- Job: pressure body and guide of a rodless air cylinder. Datum: middle plane u = 0, base z = 0.
- A piston with 32 mm seals runs on an axis at z = 23. Its 4 mm neck leaves through the top to a table.
- A sealing belt closes the neck's way from inside: 11 mm wide at the bore, shoulders 7.8 mm wide at z = 41, beads 6.2 mm wide above them. A dust strip, 14.7 mm wide and 15.6 mm over its hooks, catches above at z = 44.1.
- The table's plastic strips press with 560 N at u = ±39, z = 50, and run on 45° faces around u = ±33.5, z = 43.5. One more strip, sprung with 85 N, runs on the outer face of the left wall at u = −44, z = 46. The table's skirts hang at u = ±45.
- Stop clamps pull up at u = 37 to 39, z = 40.
- End covers 516 mm apart: M5 screws on a 29 mm square about the bore, 13 mm engaged; 6 mm air holes at u = ±23, z = 12.5.
- Slide-in switches, 6.2 mm wide, on both sides.
- Side supports hold in a groove along each flank at z = 8, 5 mm high at its floor and 4.5 mm deep.
- Air up to 0.8 MPa; 1,200 a year.

One constant section has to seal, guide and carry air, so it is an extrusion in 6063-T6. It is pressed with a bridge over the slit, which is milled out later, because a 32 mm die core cannot hang on a 5.5 mm tongue.

Pressure tries to open the slit. The floor under the bore is 7 mm thick: 0.8 × 32 × 19.5 = 499 N mm per mm gives 61 MPa in bending, 65 MPa with the direct pull.

The 5.5 mm throat leaves the neck 0.75 mm each side. Ledges below it carry the belt's shoulders over about 0.9 mm a side, and the slit widens above it so that the beads catch.

Hard anodising, 25 µm, gives the plastic strips a wear face. The clamps get a level ledge, which is pinched and does not spread the walls. M5 threads are 16 mm deep. At one end of each side the switch grooves lose their lips, so that switches drop in there.

The model, in CadQuery:

```python
"""Tube."""

import math
import cadquery as cq

LENGTH = 580
BORE = 32  # H11
AXIS_Z = 23
WIDTH = 88
WALL_Z, LAND_Z, LAND_U = 50, 46, 13
FLOOR_Z, FLOOR_U = 33.5, 32  # floor of the two guide channels
LIP_U, LIP_Z, OVERHANG = 30, 47, 7  # the 45 degree guide face under each outer wall
FLANK_U, FLANK_Z = 41, 33  # the flanks step in under the walls
HOOK_U, HOOK_H = 39.5, 3.6  # a level ledge behind each guide face takes the block clamps
GROOVE_W, GROOVE_Z = 15, 44.5  # dust band groove
UNDERCUT, TROUGH_U, TROUGH_Z = 0.4, 6.2, 43.2  # its edges, into which the band's backing snaps
CATCH_Z, CATCH_H, CATCH_LEAD = 44.4, 0.2, 0.6  # the lips that hold the backing's hooks, and the ramps that lead them in
SLIT_W, THROAT_Z, SLIT_TOP_W, SLIT_RAMP = 5.5, (41.4, 41.7), 6.5, 30  # the slit widens over its throat, and the belt's beads catch there
LEDGE_W, LEDGE_Z, CHAMFER_W, CHAMFER_Z = 8.2, 41, 11, 39.4  # seat of the seal belt
SWITCH_Z, SWITCH_MOUTH, SWITCH_W, SWITCH_DEPTH = (17, 26), 4, 6.4, 5  # grooves for slide-in cylinder switches 6.2 wide
ENTRY_L, ENTRY_W, ENTRY_DEPTH, ENTRY_R = 48, 6.6, 2.5, 16  # each flank's grooves lose their lips at one end, where the switches go in
SUPPORT_Z, SUPPORT_H, SUPPORT_DEPTH = 8, 5, 4.5  # groove for side supports
RELIEF_U, RELIEF_W, RELIEF_DEPTH = 11, 10, 0.8  # under the base
PASSAGE_U, PASSAGE_Z, PASSAGE_D = 23, 12.5, 6  # lengthwise air passages
TIE_PITCH, TIE_THREAD = 29, 16  # square of the cover screws
LEAD_IN = 0.8
GUIDE_LEAD, HOOK_LEAD = 0.6, 1  # chamfers at the ends of the guide faces and of the walls' tops, and countersinks at the ledges
COVER_L = 32
TUBE_L = LENGTH - 2 * COVER_L
TIES = [(i * TIE_PITCH / 2, AXIS_Z + k * TIE_PITCH / 2) for i in (-1, 1) for k in (-1, 1)]
ROOT2 = math.sqrt(2)
HOOK_Z = LIP_Z - OVERHANG
HOOK_MOUTHS = [(i * (HOOK_U - HOOK_H / 2), HOOK_Z - HOOK_H / 2) for i in (-1, 1)]
LIP_EDGE_Z = AXIS_Z + math.sqrt(BORE**2 - CHAMFER_W**2) / 2  # where the belt's seat meets the bore
SLIT_RISE = 1 / math.tan(math.radians(SLIT_RAMP))
SLIT_TOP_Z = THROAT_Z[1] + SLIT_RISE * (SLIT_TOP_W - SLIT_W) / 2


def rounded(sketch, points):
    """Draws on from the first point through corners (a, b) or (a, b, radius) to the last point."""
    for before, (a, b, *radius), after in zip(points, points[1:], points[2:]):
        if not radius:
            sketch = sketch.lineTo(a, b)
            continue
        r = radius[0]
        corner = cq.Vector(a, b, 0)
        back = (cq.Vector(before[0], before[1], 0) - corner).normalized()
        ahead = (cq.Vector(after[0], after[1], 0) - corner).normalized()
        half_angle = back.getAngle(ahead) / 2
        start = corner + back * (r / math.tan(half_angle))
        middle = corner + (back + ahead).normalized() * (r / math.sin(half_angle) - r)
        end = corner + ahead * (r / math.tan(half_angle))
        sketch = sketch.lineTo(start.x, start.y).threePointArc((middle.x, middle.y), (end.x, end.y))
    return sketch.lineTo(*points[-1][:2])


def left(points):
    """The other half of a section, in the order that closes it."""
    return [(-u, *rest) for u, *rest in points[::-1]]


def turned(outline, x, z, end):
    """A round tool at one end of the tube, from its outline (radius, depth)."""
    return (
        cq.Workplane("XY", origin=(x, end * TUBE_L / 2, z))
        .polyline([(r, -end * depth) for r, depth in outline])
        .close()
        .revolve(360, (0, 0, 0), (0, 1, 0))
    )


def tapped(d, pitch, depth, point=118):
    """The outline of a blind thread, with its core hole three pitches deeper."""
    core = round(d - pitch, 1) / 2
    bottom = depth + 3 * pitch
    return [(0, 0), (d / 2, 0), (d / 2, depth), (core, depth), (core, bottom), (0, bottom + core / math.tan(math.radians(point / 2)))]


def tube_section():
    half = [(RELIEF_U - RELIEF_W / 2, 0), (RELIEF_U - RELIEF_W / 2 + RELIEF_DEPTH, RELIEF_DEPTH), (RELIEF_U + RELIEF_W / 2 - RELIEF_DEPTH, RELIEF_DEPTH), (RELIEF_U + RELIEF_W / 2, 0), (FLANK_U, 0, 1),
            (FLANK_U, SUPPORT_Z - SUPPORT_H / 2 - 1, 0.5), (FLANK_U - SUPPORT_DEPTH, SUPPORT_Z - SUPPORT_H / 2, 1), (FLANK_U - SUPPORT_DEPTH, SUPPORT_Z + SUPPORT_H / 2, 1), (FLANK_U, SUPPORT_Z + SUPPORT_H / 2 + 1, 0.5)]
    for z in SWITCH_Z:
        tee = [(FLANK_U, SWITCH_MOUTH, 0.4), (FLANK_U - 1.5, SWITCH_MOUTH, 0.4), (FLANK_U - 1.5, SWITCH_W, 0.4), (FLANK_U - SWITCH_DEPTH, SWITCH_W, 0.5)]
        half += [(u, z - w / 2, r) for u, w, r in tee] + [(u, z + w / 2, r) for u, w, r in tee[::-1]]
    # Outer wall, guide face, the clamps' ledge and the channel
    half += [(FLANK_U, FLANK_Z, 0.5), (WIDTH / 2, FLANK_Z, 0.5), (WIDTH / 2, WALL_Z, 0.6), (LIP_U, WALL_Z, 0.5), (LIP_U, LIP_Z, 0.5), (LIP_U + OVERHANG, HOOK_Z, 0.5),
             (HOOK_U, HOOK_Z, 0.4), (HOOK_U, HOOK_Z - HOOK_H, 0.5), (FLOOR_U + HOOK_Z - HOOK_H - FLOOR_Z, HOOK_Z - HOOK_H, 0.5),
             (FLOOR_U, FLOOR_Z, 1), (LAND_U + LAND_Z - FLOOR_Z, FLOOR_Z, 1), (LAND_U, LAND_Z, 0.5)]
    # Groove of the dust band
    half += [(GROOVE_W / 2 + CATCH_LEAD, LAND_Z, 0.4), (GROOVE_W / 2, CATCH_Z + CATCH_H), (GROOVE_W / 2, CATCH_Z), (GROOVE_W / 2 + UNDERCUT, CATCH_Z - UNDERCUT),
             (GROOVE_W / 2 + UNDERCUT, TROUGH_Z, 0.4), (TROUGH_U, TROUGH_Z, 0.4), (TROUGH_U - 0.5, GROOVE_Z, 0.4)]
    # Slit: ramp, throat and its lead-in, ledge, and the seat of the belt's lip
    half += [(SLIT_TOP_W / 2, GROOVE_Z, 0.4), (SLIT_TOP_W / 2, SLIT_TOP_Z), (SLIT_W / 2, THROAT_Z[1]), (SLIT_W / 2, THROAT_Z[0]), (SLIT_W / 2 + (THROAT_Z[0] - LEDGE_Z) / SLIT_RISE, LEDGE_Z),
             (LEDGE_W / 2, LEDGE_Z), (LEDGE_W / 2, CHAMFER_Z), (CHAMFER_W / 2, LIP_EDGE_Z)]
    section = cq.Workplane("XZ", origin=(0, TUBE_L / 2, 0)).moveTo(*half[0])
    section = rounded(section, half)
    # The bore, open to the slit
    section = section.threePointArc((0, AXIS_Z - BORE / 2), (-CHAMFER_W / 2, LIP_EDGE_Z))
    section = rounded(section, left(half)).close()
    return section.pushPoints([(-PASSAGE_U, PASSAGE_Z), (PASSAGE_U, PASSAGE_Z)]).circle(PASSAGE_D / 2)


lead = [(-1, -1), (GUIDE_LEAD + 1, -1), (-1, GUIDE_LEAD + 1)]
tube = tube_section().extrude(TUBE_L)
for end in (-1, 1):
    for x, z in TIES:
        tube = tube.cut(turned(tapped(5, 0.8, TIE_THREAD), x, z, end))
    tube = tube.cut(turned([(0, 0), (BORE / 2 + LEAD_IN, 0), (BORE / 2 - LEAD_IN, 2 * LEAD_IN), (0, 2 * LEAD_IN)], 0, AXIS_Z, end))
    # Lead-ins for the bearing strips, the stop blocks and their clamps
    for x, z in HOOK_MOUTHS:
        tube = tube.cut(turned([(0, 0), (HOOK_H / 2 + HOOK_LEAD, 0), (0, HOOK_H / 2 + HOOK_LEAD)], x, z, end))
    wall_top = cq.Plane(origin=(0, end * TUBE_L / 2, WALL_Z), xDir=(0, -end, 0), normal=(end, 0, 0))
    tube = tube.cut(cq.Workplane(wall_top).polyline(lead).close().extrude(WIDTH, both=True))
    for side in (-1, 1):
        middle = (side * (LIP_U + OVERHANG / 2), end * TUBE_L / 2, LIP_Z - OVERHANG / 2)
        guide = cq.Plane(origin=middle, xDir=(0, -end, 0), normal=(-end, 0, end * side))
        tube = tube.cut(cq.Workplane(guide).polyline(lead).close().extrude(OVERHANG / ROOT2 + 1, both=True))
    # Way in for the switches: on the left (-x) at the -y end, on the right (+x) at the +y end
    for z in SWITCH_Z:
        entry = (
            cq.Workplane("XY", origin=(end * (FLANK_U - ENTRY_DEPTH + ENTRY_R), end * TUBE_L / 2, z))
            .slot2D(2 * ENTRY_L + 2 * ENTRY_R, 2 * ENTRY_R, 90)
            .extrude(ENTRY_W / 2, both=True)
        )
        tube = tube.cut(entry)

result = tube
```
